Design the body of a laboratory stopcock: it seats a turning key and carries gas in and out through two opposite arms. The datum is where the key's axis crosses the passage.

- Key: borosilicate 3.3, taper 1:10, 17.9 mm at the datum, wide end up, ground from 21 mm below to 21.2 mm above. Its cross bore is 4 mm. Wear lets it sink.
- Spring: presses on the lower rim, 20.5 mm below the datum, with 6 N. Its end is a ring of 18.5 mm inside and 20.7 mm outside.
- Cone: a borosilicate 3.3 tube end, 10 mm outside and 7 mm bore, joined for good 37 mm from the key's axis.
- Hose: rubber, 8 mm bore, on the other arm, pulled with up to 35 N. End within 75 mm of the key's axis.

Full vacuum, solvent vapour, -20 to 100 °C; autoclaved at 121 °C. 600 a year.

The key and cone settle the material: borosilicate 3.3 expands with the one and fuses to the other. The sleeve is tooled from heavy tube on a glass lathe, the arms are fused on, and after annealing the seat is ground and lapped with its key.

- The sleeve is 41 mm long with a 2.75 mm wall. Rounded rims leave about 38 mm of seat, and the key's ground face overruns both ends.
- The lower bead, 24.5 mm across, gives a flat ring from 17 to 21.5 mm, so the whole spring end is supported.
- Ports are 5 mm, which lets the 4 mm bore sit 0.5 mm off centre uncovered.
- The arms thicken to nearly 12 mm at the root, with 2 mm radii at the seals.
- Ribs of 9.8 and 9.6 mm stretch the hose about 1.2 times; an 8.4 mm rib leads it on. The bore narrows to 4.2 mm there, keeping 1.4 mm of glass under the smallest rib's root.

CAD program (CadQuery, mm):

```python
"""Barrel."""

import math

import cadquery as cq

TAPER = 1 / 10  # on the diameter: key, seat and cone
SEAT_D = 17.9  # at the ports; key and seat are lapped together
BARREL_D, BARREL_L = 23.4, 41
TOP_BEAD_D, TOP_BEAD_R = 29.8, 2.3
LOW_BEAD_D, LOW_BEAD_R = 24.5, 1.5
RING_H, RING_R = 0.25, 0.8
MOUTH_R, LIP_R = 2, 0.6  # fire-polished rims: the wide mouth, and the other mouths
RIM = BARREL_L / 2
ARM_D, ARM_BORE, ARM_END = 10, 7, 37
ROOT_D, ROOT_END, SEAL_R = 12, 29, 2  # the glass thickens toward each seal
PORT_D = 5  # over the bore, which is sealed in by hand and sinks with wear
PORT_END, PORT_CONE = 11, 6  # the port opens into the arm's bore
HOSE_END = 68
HOSE_BORE = 4.2
RIB_DS, RIB_PITCH, RIB_DEPTH = (9.8, 9.6, 8.4), 5, 0.8  # for rubber hose of 8 bore: the small rib leads it on, the other two grip and seal
RIBS_AT = HOSE_END - len(RIB_DS) * RIB_PITCH
CONE_SIDE = cq.Plane(origin=(0, 0, 0), xDir=(0, 0, 1), normal=(1, 0, 0))
HOSE_SIDE = cq.Plane(origin=(0, 0, 0), xDir=(0, 0, 1), normal=(-1, 0, 0))


def seat_r(z):
    return (SEAT_D + TAPER * z) / 2


def barrel_r(z):
    return (BARREL_D + TAPER * z) / 2


def mouth(r, z, radius=LIP_R, way=1):
    """The end of a room, which runs out over a rounded rim."""
    return [(r, z, radius), (r + radius + 0.1, z), (r + radius + 0.1, z + way), (0, z + way)]


def barrel_outside():
    low, top = 2 * LOW_BEAD_R - RIM, RIM - 2 * TOP_BEAD_R
    return [(0, -RIM), (LOW_BEAD_D / 2, -RIM, LOW_BEAD_R), (LOW_BEAD_D / 2, low - 0.4, LOW_BEAD_R), (barrel_r(low), low + 0.3, 0.5),
            (barrel_r(top), top - 0.3, 0.5), (TOP_BEAD_D / 2, top + 0.6, TOP_BEAD_R), (TOP_BEAD_D / 2, RIM, TOP_BEAD_R), (0, RIM)]


def barrel_room(stock=0):
    return [*mouth(seat_r(-RIM) - stock, -RIM, LIP_R + stock, -1)[::-1], *mouth(seat_r(RIM) - stock, RIM, MOUTH_R)]


def arm_root():
    start = SEAT_D / 2 + 0.5
    return [(0, start), (ROOT_D / 2, start), (ARM_D / 2, ROOT_END, 20)]


def port():
    return [(0, 0), (PORT_D / 2, 0), (PORT_D / 2, PORT_END, 3), (ARM_BORE / 2, PORT_END + PORT_CONE, 3)]


def cone_arm_outside():
    return [*arm_root(), (ARM_D / 2, ARM_END), (0, ARM_END)]


def cone_arm_room():
    return [*port(), (ARM_BORE / 2, ARM_END + 1), (0, ARM_END + 1)]


def hose_arm_outside():
    points = [*arm_root(), (ARM_D / 2, RIBS_AT - 1.5, 2)]
    for i, d in enumerate(RIB_DS):
        z = RIBS_AT + i * RIB_PITCH
        points += [(d / 2 - RIB_DEPTH, z, 0.7), (d / 2, z + 1.4, 2), (d / 2, z + RIB_PITCH - 1.8, 2)]
    return [*points, (RIB_DS[-1] / 2 - 0.4, HOSE_END, LIP_R), (0, HOSE_END)]


def hose_arm_room():
    return [*port(), (ARM_BORE / 2, RIBS_AT - 4, 3), (HOSE_BORE / 2, RIBS_AT, 3), *mouth(HOSE_BORE / 2, HOSE_END)]


def turned(profile, plane="XZ"):
    """A profile, its corners rounded, revolved about the plane's y axis."""
    outline = cq.Workplane(plane).moveTo(*profile[0][:2])
    for before, (x, y, *radius), after in zip(profile, profile[1:], [*profile[2:], profile[0]]):
        if not radius:
            outline = outline.lineTo(x, y)
            continue
        corner = cq.Vector(x, y)
        back = (cq.Vector(*before[:2]) - corner).normalized()
        ahead = (cq.Vector(*after[:2]) - corner).normalized()
        reach = radius[0] / math.tan(back.getAngle(ahead) / 2)
        start, end = corner + back * reach, corner + ahead * reach
        outline = outline.lineTo(start.x, start.y).tangentArcPoint((end.x, end.y), relative=False)
    return outline.close().revolve(360, (0, 0, 0), (0, 1, 0))


barrel = (
    turned(barrel_outside())
    .union(turned(cone_arm_outside(), CONE_SIDE))
    .union(turned(hose_arm_outside(), HOSE_SIDE))
)
barrel = barrel.edges("%BSPLINE").fillet(SEAL_R)
barrel = (
    barrel.union(cq.Workplane(obj=cq.Solid.makeTorus(barrel_r(0) + RING_H - RING_R, RING_R)))
    .cut(turned(barrel_room()))
    .cut(turned(cone_arm_room(), CONE_SIDE))
    .cut(turned(hose_arm_room(), HOSE_SIDE))
)

result = barrel
```
